A drive wheel on an indoor robot hangs on a fixed 14 mm axle with two flats 12 mm apart, and this part holds that axle down in its aluminium carrier. Measured from the middle of the clamped length, the carrier's flat top runs 23 mm to either side of the axle and 12 mm each way along it; the open slot is 14.1 mm wide and 11.75 mm deep, so the upper flat stands 0.25 mm proud, and four M6 threads lie 14 mm beside the axle and 6 mm along it. With the whole robot on one tyre and the motor at its peak, the axle pushes up with about 870 N. The rooms are dry, and 3,000 are needed a year.

The part only has to press on a flat, so a flat plate will do: laser-cut S235, zinc-plated, with no machining. It covers the carrier's top, 46 x 24 mm, with 3 mm corners and four 6.6 mm holes for M6 screws.

Thickness decides the grip. The screws bend the plate over the proud axle, and it yields before it lies flat, so its yield sets the clamping force. The axle's flat is 7.2 mm wide, which leaves 10.4 mm from its edge to the screw line. At 4 mm the plate carries 24 x 4² / 4 x 235 = 22.6 N m, so it presses with 2 x 22.6 / 0.0104 = 4.3 kN. That is about five times the 870 N that tries to lift the axle. At 2 mm it would be a quarter, 1.1 kN, with too little left over.

The part in build123d (millimetres):

```python
"""Axle cap."""

from build123d import *

CLEAR = {2.5: 2.9, 3: 3.4, 4: 4.5, 5: 5.5, 6: 6.6}  # ISO 273 medium
CARRIER_W = 24
TOWER_L = 46
CAP_SCREW = (14, 6)
CAP_T = 4


def four(x, y, middle=(0, 0)):
    return [(middle[0] + i * x, middle[1] + j * y) for i in (-1, 1) for j in (-1, 1)]


def circles(holes):
    """A sketch of holes from {diameter: places}."""
    with BuildSketch() as sketch:
        for d, places in holes.items():
            with Locations(places):
                Circle(d / 2)
    return sketch.sketch


with BuildPart() as cap:
    with BuildSketch():
        RectangleRounded(TOWER_L, CARRIER_W, 3)
        add(circles({CLEAR[6]: four(*CAP_SCREW)}), mode=Mode.SUBTRACT)
    extrude(amount=CAP_T)

result = cap.part
```
